Helium enters an inflatable arm through one small connection on its first balloon. Two such connections are wanted a year.

- The balloon is PET film, 0.025 mm thick and 300 mm in diameter, with a 3 mm hole. Take the hole's centre as datum, with the connection's axis square to the film.
- The outside of the film is metallised and can't be heat-sealed.
- A soft hose, 8 mm outside and 6 mm inside, pushes on from outside by hand and must stay on without a clip. It needs at least 10 mm of grip.
- Gas pressure is 1.5 kPa, 2 kPa at most.
- The hose moves with the balloon and may tug with a few newtons.
- The balloon floats: keep the part under 3 g.

The film is the weak partner, so the part spreads its load. A flange 24 mm across and 2 mm thick gives about 445 mm² of glue around the 3 mm hole; at 2 kPa the gas pushes on it with less than 1 N, and a tug on the hose peels at the flange's rim, which is 75 mm round. Straight out, 5 N comes to 0.07 N per mm of rim; sideways at the stem's end, it comes to about 0.18 N per mm at one edge. A brittle glue could let go there, so I take one that stays flexible and try it first on a scrap of the film: a strip 10 mm wide, glued to PET by its metallised side and pulled off square, must hold well over 1.8 N. The thin film follows the flat flange.

The stem is 6 mm, the hose's bore, and stands 14 mm clear of the flange. Near its end a barb of 6.8 mm stretches the hose and holds it without a clip. A 4 mm taper down to 5.6 mm lets the hose start by hand. The bore is 3 mm, like the hole.

PET weighs little: 1.2 cm³ comes to 1.7 g. For two a year I turn it from rod with the stem outward, so that barb, stem, flange and bore are cut in one chucking, and then part it off behind the flange.

The model, in build123d:

```python
"""Fill spout."""

from build123d import *

PORT_D = 3
SPOUT_FLANGE, SPOUT_FLANGE_T, SPOUT_D, SPOUT_L = 24, 2, 6, 16  # the stem takes 8 x 6 tube
BARB_D, BARB_TIP, BARB_L, BARB_LAND = 6.8, 5.6, 4, 1

barb = SPOUT_L - BARB_L - BARB_LAND
outline = [(PORT_D, 0), (SPOUT_FLANGE, 0), (SPOUT_FLANGE, SPOUT_FLANGE_T), (SPOUT_D, SPOUT_FLANGE_T), (SPOUT_D, barb), (BARB_D, barb), (BARB_D, barb + BARB_LAND), (BARB_TIP, SPOUT_L), (PORT_D, SPOUT_L)]
with BuildPart() as part:
    with BuildSketch(Plane.XZ):
        Polygon(*[(d / 2, z) for d, z in outline], align=None)
    revolve(axis=Axis.Z)

result = part.part
```
